- A walking toy has two plastic cranks, one for each leg, and this shaft joins them. Their pins must stand exactly half a turn apart, with no setting at assembly.
- Datum: the toy's middle, distances along the axis.
- Each crank has a blind bore that opens at 4.1 mm and ends at 8.3 mm, left and right. Around the mouth the hub is 4.8 mm outside.
- A clutch plate with a sleeve of the same 4.8 mm sits between -4.1 and +1.5 mm and drives the shaft.
- Between +1.9 and +3.8 mm the rim of a gear wheel passes 2.05 mm from the axis.
- Torque: up to 85 N mm, 93 rpm.
- Cranks and plate are pushed on by a hand press and must stay put.
- 200,000 a year; greased, indoors.

The passing wheel and the thin hubs set the diameter. A 4 mm shaft would clear the wheel by 0.05 mm and leave 0.4 mm of plastic round it. At 3 mm the gap is 0.55 mm and the hubs keep 0.9 mm. Torsion is then only 16 × 85 / (π × 27) = 16 MPa on the full round, and still low with a flat, so soft C10C steel is enough and needs no hardening.

One flat, 0.5 mm deep, runs the whole length. It carries the torque and allows each crank only one angle, so the half turn is built into the bores.

The shaft is 16.6 mm long and meets the bottom of both bores, which sets the cranks' distance as they are pressed on. Both ends have 0.3 mm chamfers to start the press fit. The blank is cut and pointed in a header, then pushed through a die that shaves the flat, and tumbled.

CAD program (CadQuery, mm):

```python
"""Crank shaft."""

import cadquery as cq

LEAD_IN = 0.3

SHAFT_D = 3
SHAFT_FLAT = 0.5
SHAFT_L = 16.6

r, end = SHAFT_D / 2, SHAFT_L / 2

shaft = (
    cq.Workplane("XZ")
    .polyline([
        (0, -end),
        (r - LEAD_IN, -end),
        (r, LEAD_IN - end),
        (r, end - LEAD_IN),
        (r - LEAD_IN, end),
        (0, end),
    ])
    .close()
    .revolve(360, (0, 0), (0, 1))
)

flat = cq.Workplane("XY").box(SHAFT_D, SHAFT_D, 2 * SHAFT_L).translate((0, SHAFT_D - SHAFT_FLAT, 0))

result = shaft.cut(flat)
```
